Design the lining of the opening in a face-down patient table, through which one breast hangs into a removable cup. It lies on a 3 mm steel plate curved to a 400 mm radius about a lengthwise axis, whose top is 913 mm above the floor at its lowest line and which has a 188 mm hole; around it a foam pad leaves an oval of 312 × 252 mm, and its face stands about 2 mm over the steel at the hole's lengthwise edges and about 19 mm at the oval's sides. The cup has a body of 150 mm, a flange of 179 mm and 2 mm, and must hang with the flange's underside at 912 mm; detectors pass at 904.5 mm, skin and disinfectant touch the part, a patient's 1,325 N may press on it, and 30 are needed a year.

Its underside follows a cylinder and its top a dish, so the thickness changes everywhere. Sintering in PA12 makes that without tools; filler and two-pack paint close the pores so that it wipes clean.

The flange is an oval of 310 × 250 mm, 1 mm clear of the pad all round and flush with it. It rests on the steel over its whole area, so the patient's weight only squeezes it, and it needs no screws: it lifts out.

A round lip, 187 mm outside, drops into the steel's hole and covers the cut edge down to 910 mm, still 5.5 mm above the detectors. Inside, the bore is 180 mm, with a shoulder at 912 mm that narrows to 166 mm. The cup's flange rests there on about 6 mm of width, while its body passes freely.

Both edges of the upper face are rounded. Left sharp, the outer one would come to about 60° at the oval's sides; the foam sinks under the patient and leaves it pressing on the chest through the 3 mm rubber sheet that covers pad and flange, so it has a radius of 3 mm. The bore's edge, where the sheet ends, meets bare skin. Its radius is 1.5 mm, which still leaves 1 mm of wall round the cup's flange where the face is lowest.

The part in build123d (millimetres):

```python
"""Opening ring. Lies on the chest bearer, flush with the pad; its lip covers the edge of the steel, and its shoulder bears the cup."""

import functools
import math
from bisect import bisect
from build123d import *

TOP_ROWS = [(-660, 815, 779, 860, 0), (-570, 876, 840, 892, 10), (-460, 948, 908, 922, 42), (-290, 1030, 990, 940, 96), (-130, 1084, 1043, 944, 134),
            (80, 1106, 1066, 944, 152), (330, 1088, 1050, 932, 149), (780, 1014, 973, 900, 124), (1100, 956, 914, 882, 97), (1300, 917, 872, 877, 55), (1400, 897, 851, 875, 35)]
DISH_MIDDLE = 3
DISH_RISE = 4
DISH_REACH, DISH_ROUND = 300, 220
HOLLOW, HOLLOW_REACH = 31, 290  # the chest sinks by this much, down to the steel over the heads
BREAST_OPENING = 180
RING, RING_LIP = (155, 125), 3.5  # half axes of its flange, and the wall of its lip; it lines the breast opening
CUP_Z, CUP_SEAT = 912, (166, 2)  # the ring's shoulder that it rests on: height, bore and thickness
RIM_ROUND, BORE_ROUND = 3, 1.5  # radii of the upper face's outer edge and of the bore's, for the patient lies on them
BEARER_Z = 913
BEARER_R = 400
DOWN = (Align.CENTER, Align.CENTER, Align.MAX)
X = Vector(1, 0, 0)
Z = Vector(0, 0, 1)


def through(rows, x, column):
    """A smooth curve through one column of a table, read at x."""
    k = min(max(bisect([row[0] for row in rows], x) - 1, 0), len(rows) - 2)
    before, a, b, after = rows[max(k - 1, 0)], rows[k], rows[k + 1], rows[min(k + 2, len(rows) - 1)]
    step, t = b[0] - a[0], (x - a[0]) / (b[0] - a[0])
    out, on = (b[column] - before[column]) / (b[0] - before[0]), (after[column] - a[column]) / (after[0] - a[0])
    return (1 - t) ** 2 * ((1 + 2 * t) * a[column] + t * step * out) + t * t * ((3 - 2 * t) * b[column] + (t - 1) * step * on)


def normal_of(surface, u, v):
    return (surface(u + 0.01, v) - surface(u - 0.01, v)).cross(surface(u, v + 0.01) - surface(u, v - 0.01)).normalized()


def beneath(surface, u, v, depth):
    """The point of surface(u, v), moved by depth along its normal, which points into the material."""
    return surface(u, v) + normal_of(surface, u, v) * depth


def bore(diameter, depth, places, above=0):
    with Locations(*[place * Pos(0, 0, above) for place in places]):
        Cylinder(diameter / 2, depth + above, align=DOWN, mode=Mode.SUBTRACT)


def dish_point(y, x):
    """The face that the patient lies on."""
    share = (math.hypot(1, y / DISH_ROUND) - 1) / (math.hypot(1, DISH_REACH / DISH_ROUND) - 1)
    hollow = HOLLOW * max(1 - abs(x / HOLLOW_REACH) ** 3, 0) ** 2
    return Vector(x, y, through(TOP_ROWS, x, DISH_MIDDLE) + through(TOP_ROWS, x, DISH_RISE) * share - hollow * (1 - share))


@functools.cache
def under_dish(depth):
    """All that lies more than depth under that face."""
    points = [[beneath(dish_point, y, x, depth) for y in range(-385, 386, 35)] for x in range(-560, 1361, 40)]
    return Solid.extrude(Face.make_surface_from_array_of_points(points, tol=0.02), Z * (-400 - depth))


def upright(outline):
    """All that lies over and under an outline, about the height of the dish."""
    return Solid.extrude(outline.face().moved(Pos(0, 0, 800)), Z * 400)


def oval(half_axes, x=0, more=0):
    return Face(Wire([Edge.make_ellipse(half_axes[0] + more, half_axes[1] + more, Plane((x, 0, 0)))]))


def over_bearer(depth=0):
    """All that lies over the chest bearer's top, or so far under it."""
    return Solid.make_cylinder(BEARER_R + depth, 2 * HOLLOW_REACH, Plane((-HOLLOW_REACH, 0, BEARER_Z + BEARER_R), Z, X))


with BuildPart() as ring:
    add(upright(oval(RING)) & over_bearer())
    with BuildSketch(Plane.XY.offset(CUP_Z - CUP_SEAT[1])):
        Circle(BREAST_OPENING / 2 + RING_LIP)
    extrude(amount=100)
    add(under_dish(0), mode=Mode.INTERSECT)
    bore(BREAST_OPENING, 0, [Pos(0, 0, CUP_Z)], above=100)
    bore(CUP_SEAT[0], CUP_SEAT[1], [Pos(0, 0, CUP_Z)])
    fillet(ring.faces().sort_by(SortBy.AREA)[-1].inner_wires()[0].edges(), BORE_ROUND)  # the upper face is the largest
    fillet(ring.faces().sort_by(SortBy.AREA)[-1].outer_wire().edges(), RIM_ROUND)

result = ring.part
```
